Closing the front of a robot's forearm bearing is this part's job: it keeps the bearing in, the grease with it, and grinding dust out. Levels are in mm along the axis.

- The housing's front face is at 125 and is 170 across. It has a 100 bore, with a 1 × 45° chamfer at its mouth, and eight M4 threads on a 124 circle, the first at 22.5°. Liquid gasket seals the joint between that face and this part.
- The bearing's outer ring, 100 across, ends at 123. It must keep 0.3 of end float, because a reducer elsewhere locates the shaft.
- A hub of 80 turns in the middle, ±150°.
- A bought lip seal, 80 × 95 × 8, runs on that hub.
- The forearm's rear face, 164 across, turns at level 137. Nothing may touch it, screw heads included.
- No axial load in normal work.
- Make 1,500 a year.

There are only 12 mm between housing and forearm, and the seal alone takes 8. The flange is therefore 10 mm thick, which leaves a 2 mm gap to the turning face.

The seal presses into a 95 mm bore from the front, 8 mm deep, against a shoulder whose 90 mm bore clears the hub by 5 mm all round. A short spigot of 99.98 mm centres the part in the housing's bearing bore, so that the lip runs true. It ends at 123.3 and gives the ring its 0.3 mm. Of its 1.7 mm length the bore's chamfer takes 1 mm. A chamfer of 0.5 mm on the spigot's end, like those on the part's other edges, would leave 0.2 mm, which can vanish in the tolerances of the two chamfers. The spigot's end therefore has a chamfer of only 0.2 mm, which leaves 0.5 mm to guide. I ask the housing's designer to bring the bore's chamfer down to 0.5 mm as well, which makes it 1 mm.

The M4 heads sit in counterbores 5 mm deep and stay 1 mm below the surface. The flange is 166 mm across, just inside the housing's edge.

With no axial load, aluminium is enough. I turn the part from 6061 tube, since most of the middle is empty, then drill it and paint it with the spigot, the flange's rear face and the seal's bore masked, since paint would spoil their fits.

CAD program (CadQuery, mm):

```python
"""Roll retainer."""

import cadquery as cq

SLIP = 0.02
CLEARANCE = {3: 3.4, 4: 4.5, 5: 5.5, 6: 6.6, 8: 9, 10: 11}
COUNTERBORE = {3: 6, 4: 10, 5: 10}
ROLL_FRONT = 125
ROLL_BEARING, ROLL_SEAL = (70, 100, 13), (80, 95, 8)
END_FLOAT = 0.3  # each side of the outer ring: the reducer alone locates the shaft
ROLL_HUB_REAR = ROLL_FRONT - 2
SPIGOT_EDGE = 0.2  # chamfer on the spigot's end: small, since the spigot is only 1.7 long and the bore's chamfer takes 1 of that
EDGE = 0.5
FLANGE_D, FLANGE_TOP = 166, 135
BORE_D = 90
SCREW_CIRCLE, SCREW_COUNT, SCREW_M, SCREW_SINK = 124, 8, 4, 5

# Flange, with the spigot that enters the hub below it
retainer = (
    cq.Workplane("XY", origin=(0, 0, ROLL_FRONT))
    .circle(FLANGE_D / 2)
    .extrude(FLANGE_TOP - ROLL_FRONT)
    .edges("%CIRCLE")
    .chamfer(EDGE)
    .faces("<Z")
    .workplane(origin=(0, 0, ROLL_FRONT))
    .circle((ROLL_BEARING[1] - SLIP) / 2)
    .extrude(ROLL_FRONT - ROLL_HUB_REAR - END_FLOAT)
    .faces("<Z")
    .edges()
    .chamfer(SPIGOT_EDGE)
)

# Bore and seal seat
retainer = (
    retainer.faces(">Z")
    .workplane(origin=(0, 0, FLANGE_TOP))
    .cboreHole(BORE_D, ROLL_SEAL[1], ROLL_SEAL[2])
    .edges("%CIRCLE")
    .edges(cq.selectors.RadiusNthSelector(0))
    .chamfer(EDGE)
    .faces(">Z")
    .edges(cq.selectors.RadiusNthSelector(0))
    .chamfer(EDGE)
)

# Sunk screws
retainer = (
    retainer.faces(">Z")
    .workplane(origin=(0, 0, FLANGE_TOP))
    .polarArray(SCREW_CIRCLE / 2, 22.5, 360, SCREW_COUNT)
    .cboreHole(CLEARANCE[SCREW_M], COUNTERBORE[SCREW_M], SCREW_SINK)
)

result = retainer
```
